A drive pinion is keyed on the lower end of an upright gearbox shaft. This piece keeps it there.

- The pinion's bore is 40, opened to 42 by a chamfer. Its keyway, 12 wide and reaching 23.3 from the axis, is open at the lower face. Its lower face is flat out to the teeth.
- The shaft's end stands 2 inside the bore and has an M16 thread on its axis.
- An M16 socket screw, head 24 across and 16 high, is tightened to 100 N m and presses the pinion up against a spacer.
- The whole drive travels over a fixed cam, whose top lies 36 below the pinion's lower face. The screw's head needs its share of that.
- The helical teeth push along the shaft with up to 1.9 kN when braking.
- Grease and some dust. Sixty a year.

At 100 N m the screw pulls with about 31 kN. The shaft ends inside the bore, so this disc has to bridge the hole: it rests on the pinion outside 42, and the screw's head presses near the middle. That bends it like a dished ring. With a 17.5 hole, 52 outside, 12 thick and some 13 mm between the two circles of pressure, the stress at the hole is 6 x 31,000 x 13 / (2π x 12² x 8.75 x ln(26 / 8.75)) = 280 MPa.

C45 holds that, at about 305; mild steel at 235 would dish. At 10 thick even C45 would see 400. Thicker than 12 eats into the room below: 12 and the 16 head leave 8 over the cam.

The 52 diameter gives a seat about 5 wide around the bore, and still 2 to 3 past the keyway. It is turned from bar, parted off and faced, with one edge broken by 1, then blackened.

The model, in FreeCAD:

```python
"""End washer, drawn upside down: z = 0 is the face against the pinion, and the broken edge points down in place."""

import FreeCAD as App
import Part
from FreeCAD import Vector

CLEAR = {3: 3.4, 4: 4.5, 5: 5.5, 6: 6.6, 8: 9.0, 10: 11.0, 16: 17.5, 20: 22.0}  # ISO 273, medium
LEAD_IN = 1
END_WASHER_D, END_WASHER_T = 52, 12  # it bridges the pinion's bore; its screw is tightened to 100 N m

washer = Part.makeCylinder(END_WASHER_D / 2, END_WASHER_T)
top_edge = [e for e in washer.Edges if abs(e.CenterOfMass.z - END_WASHER_T) < 1e-3]
washer = washer.makeChamfer(LEAD_IN, top_edge)
washer = washer.cut(Part.makeCylinder(CLEAR[16] / 2, END_WASHER_T + 2, Vector(0, 0, -1)))

result = washer
Part.show(result)
```
